- Keeps a delivery robot's battery from jumping at sills, and carries a circuit board above it.
- Datum: centre of the battery opening, on the floor plate's top face.
- Battery: 170 mm along x, 140 across, 5 kg. Its top is 64 mm up. It is fitted and removed from below.
- A 7 mm foam pad goes between battery and bridge, and should be squeezed to 5.
- Floor plate: M4 threads at x ±98.5, y ±28.
- Board: 130 x 76 mm, with six 3.2 mm holes at x 0 and ±60, y ±33. It needs 6 mm of air below it.
- A deck closes the space at 115 mm.
- If the robot falls over, the bridge bears the battery's 49 N.
- 3,000 a year; dry.

Since the battery leaves downward, this piece can stay in place for good. A single strip of 2 mm steel, bent four times into a hat, does both jobs without welding.

The underside of its top is 69 mm above the plate, which squeezes the foam to 5 mm. The legs stand 173 mm apart inside and leave 1.5 mm at each end of the battery. The feet reach out to x ±105 and take one screw at each thread.

The strip is 84 mm wide: enough for the 76 mm board, with 9 mm from each hole's centre to the edge. It leaves the sides of the 140 mm battery open.

Six 4.2 mm holes in the top take pressed-in standoffs, flush below, so no screw head presses on the foam. The board then lies 77 mm up, well under the deck. Zinc plating is enough in this dry place.

CAD program (build123d, mm):

```python
"""Battery bridge."""

import math
from build123d import *

FLOOR_Z = 84
FLOOR_T = 12
FLOOR_TOP = FLOOR_Z + FLOOR_T
SHEET_T, BEND_R = 2, 2
BATTERY_L = 170
BATTERY_H = 130
BATTERY_Z = 30
BATTERY_PLAY = 3
PAD_T, HAT_FOOT, HAT_SCREW = 5, 20, 13.5  # the squeezed foam; the feet's ends and their screws, from the battery's ends
BRIDGE_TOP = BATTERY_Z + BATTERY_H + PAD_T + SHEET_T
BRIDGE_W = 84
BOARDS = {"Power board": (72, 200), "Controller board": (130, 76), "Door board": (80, 60), "Dock board": (70, 70)}
BOARD_INSET = 5


def grid(x, y, dx, dy):
    return [(x + i * dx / 2, y + j * dy / 2) for i in (1, -1) for j in (1, -1)]


def slope(angle):
    return math.tan(math.radians(angle))


def board_holes(name, x=0, y=0):
    """One at each corner, and two more halfway along a long board."""
    dx, dy = (size - 2 * BOARD_INSET for size in BOARDS[name])
    return grid(x, y, dx, dy) + (grid(x, y, dx, 0)[::2] if dy > 100 else grid(x, y, 0, dy)[:2] if dx > 100 else [])


BRIDGE_SCREWS = grid(0, 0, BATTERY_L + 2 * HAT_SCREW, 56)


def peg(start, way, length, d, draft=0):
    """A round boss or pin, d across at its start, that widens by its draft."""
    plane = Plane(start, z_dir=way)
    return Solid.make_cone(d / 2, d / 2 + length * slope(draft), length, plane) if draft else Solid.make_cylinder(d / 2, length, plane)


def bent_strip(path, width, holes):
    """Sheet bent along a middle line of (x, z); holes: (diameter, leg, points (x, y, z) on that leg)."""
    with BuildPart() as part:
        with BuildSketch(Plane.XZ):
            with BuildLine():
                FilletPolyline(*path, radius=BEND_R + SHEET_T / 2)
            trace(line_width=SHEET_T)
        extrude(amount=width / 2, both=True)
        for d, leg, points in holes:
            (x0, z0), (x1, z1) = path[leg:leg + 2]
            way = Vector(z1 - z0, 0, x0 - x1).normalized()
            add([peg(Vector(p) - way * SHEET_T, way, 2 * SHEET_T, d) for p in points], mode=Mode.SUBTRACT)
    return part.part


def hat(height, pack):
    foot, wall, toe = math.copysign(SHEET_T / 2, height), (pack + BATTERY_PLAY + SHEET_T) / 2, pack / 2 + HAT_FOOT
    return [(-toe, foot), (-wall, foot), (-wall, height), (wall, height), (wall, foot), (toe, foot)]


def hat_holes(d, screws, z):
    return [(d, 4 * (x > 0), [(x, y, z)]) for x, y in screws]


MID, CLINCH_HOLE = SHEET_T / 2, 4.2  # for M3 self-clinching standoffs
BRIDGE_H = BRIDGE_TOP - MID - FLOOR_TOP
BATTERY_BRIDGE = (hat(BRIDGE_H, BATTERY_L), BRIDGE_W, hat_holes(4.5, BRIDGE_SCREWS, MID) + [(CLINCH_HOLE, 2, [(x, y, BRIDGE_H) for x, y in board_holes("Controller board")])])

result = bent_strip(*BATTERY_BRIDGE)
```
